We need the lever that lifts a kettle's whistle cap when a thumb pushes it. Use the pivot as origin, with x toward the kettle and z away from the spout.

The pivot is a 3 mm rivet between two ears 14.5 mm apart. The cap's round wall, 15.25 mm in radius, is centred at z = -30.5; its flange faces you at x = -8.8, and the cap must be free to settle on the spout before you are welded to it. A spring, 10.3 mm wide, pushes on a 2 x 14 mm coiled pin, 5 mm from the pivot and 6 degrees below the x axis.

At 90 degrees open, the lever presses with up to 55 N on a lug at z = 0, 8.8 to 11 mm behind the pivot, at y = 3.5 to 7 mm. A silicone pad will be moulded on the thumb end. The thumb pushes 15 N, up to 30 mm from the pivot. It's wet and hot there. Build 100,000 a year.

The spring must sit inside and the ears outside, which makes this a channel: 14 mm wide over two 1.5 mm cheeks, with 11 mm between them. It is 304 strip from a progressive die. The cheeks turn on 3.2 mm holes, and a lobe behind the pivot carries the pressed-in pin.

The web runs down as a 12 mm leg. Its hollow end fits the cap's wall, and it stays 0.5 mm above the flange, so the cap can seat itself before welding. On the +y cheek a tooth rises to z = 11; at 90 degrees its edge lies flat on the lug.

Upward, the web bends 26 degrees away from the kettle into a tang 15 mm wide and 18 mm long. Its 8 mm neck and 4 mm hole lock the silicone. Bending reaches 15 N x 23.4 mm / 3 mm³ = 117 MPa in the neck and 55 N x 6 mm / 2.25 mm³ = 147 MPa in the tooth, below the yield of 230.

The part in OpenSCAD (millimetres):

```openscad
// Lever.

$fn = 96;

CAP_D = 35;
CAP_DOME_D = 30.5;
CAP_T = 0.8;
DISC_T = 0.5;
PIVOT_BACK = 7.5;
PIVOT_UP = 30.5;
STRIP_T = 1.5;
BEND_R = 1.5;
TOOTH_W = 3;
TOOTH_Z = 11;
LEVER_W = 14;
LEG_W = 12;
KNEE_Z = 4;
KNEE_ANGLE = 26;
LEG_LIFT = 0.5;  // over the cap's rim, so that the cap finds its seat before it is welded
CHEEK_TOP = 3;
CHEEK_LOW = -4.5;
CRANK_R = 5;
CRANK_ANGLE = -6;
LOBE_R = 3;
TANG_W = 15;
TANG_L = 18;
KEY_D = 4;
KEY_AT = 10;
RIVET_D = 3;
PIVOT_PLAY = 0.2;
PIN_D = 2;
WEB_X = -(PIVOT_BACK + DISC_T + CAP_T + LEG_LIFT + STRIP_T);
WEB_W = LEVER_W - 2 * (STRIP_T + BEND_R);
CRANK = CRANK_R * [cos(CRANK_ANGLE), sin(CRANK_ANGLE)];
KNEE = [WEB_X - BEND_R, 0, KNEE_Z];
eps = 0.01;

function xy(corner) = [corner[0], corner[1]];
function unit(v) = v / norm(v);

// The points that round corner p, of radius r, between its neighbours.
function corner_arc(before, p, after, r) =
    let (
        a = unit(before - p),
        b = unit(after - p),
        half = acos(a * b) / 2,
        centre = p + unit(a + b) * r / sin(half),
        first = p + a * r / tan(half) - centre,
        start = atan2(first[1], first[0]),
        sweep = sign(a[1] * b[0] - a[0] * b[1]) * (180 - 2 * half),
        steps = ceil($fn * abs(sweep) / 360)
    )
    [for (i = [0:steps])
        let (angle = start + sweep * i / steps)
        centre + r * [cos(angle), sin(angle)]];

// A face through corners [x, y, radius].
module rounded(corners) {
    n = len(corners);
    polygon([
        for (i = [0:n - 1])
            let (p = xy(corners[i]), r = corners[i][2])
            each r == 0
                ? [p]
                : corner_arc(xy(corners[(i + n - 1) % n]), p, xy(corners[(i + 1) % n]), r)
    ]);
}

// A face from the corners of its right half.
module symmetric(corners) {
    rounded(concat(
        corners,
        [for (i = [len(corners) - 1:-1:0]) [-corners[i][0], corners[i][1], corners[i][2]]]
    ));
}

// A U folded from strip, with its back on the YZ plane and open towards +x.
module channel(width, height, length) {
    inner = width / 2 - STRIP_T;
    linear_extrude(length, center = true)
        difference() {
            rounded([[0, -width / 2, BEND_R + STRIP_T], [height, -width / 2, 0],
                     [height, width / 2, 0], [0, width / 2, BEND_R + STRIP_T]]);
            translate([STRIP_T, 0])
                rounded([[0, -inner, BEND_R], [height, -inner, 0],
                         [height, inner, 0], [0, inner, BEND_R]]);
        }
}

// A cheek, with the lobe behind the pivot that carries the toggle pin.
module cheek_outline() {
    root = WEB_X + STRIP_T + BEND_R + 1;
    rear = CRANK[0] + LOBE_R;
    rounded([[WEB_X - eps, CHEEK_TOP, 0], [WEB_X - eps, CHEEK_LOW, 0],
             [rear, CHEEK_LOW, LOBE_R], [rear, CRANK[1] + 2, LOBE_R],
             [0, -CHEEK_LOW, 4], [root, CHEEK_TOP, 1]]);
}

// The heel that lands on the bracket's lug when the cap is open.
module tooth_outline() {
    rounded([[0, CHEEK_TOP, 0], [0, TOOTH_Z, 0.8], [-TOOTH_W, TOOTH_Z, 1], [-TOOTH_W, CHEEK_TOP, 0]]);
}

// The lever's web, down to its hollow end, which lies against the cap's dome.
module leg_outline() {
    rim = CAP_D / 2 - PIVOT_UP;
    difference() {
        symmetric([[WEB_W / 2, KNEE_Z + eps, 0], [WEB_W / 2, CHEEK_LOW - 2, 4],
                   [LEG_W / 2, CHEEK_LOW - 4.5, 4], [LEG_W / 2, rim - 6, 0]]);
        translate([0, -PIVOT_UP])
            circle(d = CAP_DOME_D);
    }
}

module tang_outline() {
    neck = WEB_W / 2;
    wide = TANG_W / 2;
    difference() {
        symmetric([[neck, -eps, 0], [neck, 3, 1], [wide, 6, 4], [wide, TANG_L - 6, 8], [3, TANG_L, 3]]);
        translate([0, KEY_AT])
            circle(d = KEY_D);
    }
}

module cheeks() {
    rotate([90, 0, 0])
        linear_extrude(2 * LEVER_W, center = true)
            cheek_outline();
}

module rivet_hole() {
    rotate([90, 0, 0])
        cylinder(h = 2 * LEVER_W, d = RIVET_D + PIVOT_PLAY, center = true);
}

module pin_hole() {
    translate([CRANK[0], 0, CRANK[1]])
        rotate([90, 0, 0])
            cylinder(h = 2 * LEVER_W, d = PIN_D, center = true);
}

module tooth() {
    translate([0, LEVER_W / 2, 0])
        rotate([90, 0, 0])
            linear_extrude(STRIP_T)
                tooth_outline();
}

module leg() {
    translate([WEB_X, 0, 0])
        rotate([90, 0, 90])
            linear_extrude(STRIP_T)
                leg_outline();
}

module knee() {
    translate(KNEE)
        rotate([90, 0, 0])
            rotate_extrude(angle = KNEE_ANGLE)
                translate([BEND_R, -WEB_W / 2])
                    square([STRIP_T, WEB_W]);
}

module tang() {
    translate(KNEE)
        rotate([0, -KNEE_ANGLE, 0])
            translate([BEND_R, 0, 0])
                rotate([90, 0, 90])
                    linear_extrude(STRIP_T)
                        tang_outline();
}

module lever() {
    difference() {
        intersection() {
            translate([WEB_X, 0, 0])
                channel(LEVER_W, PIVOT_UP, 4 * CRANK_R);
            cheeks();
        }
        rivet_hole();
        pin_hole();
    }
    tooth();
    leg();
    knee();
    tang();
}

lever();
```
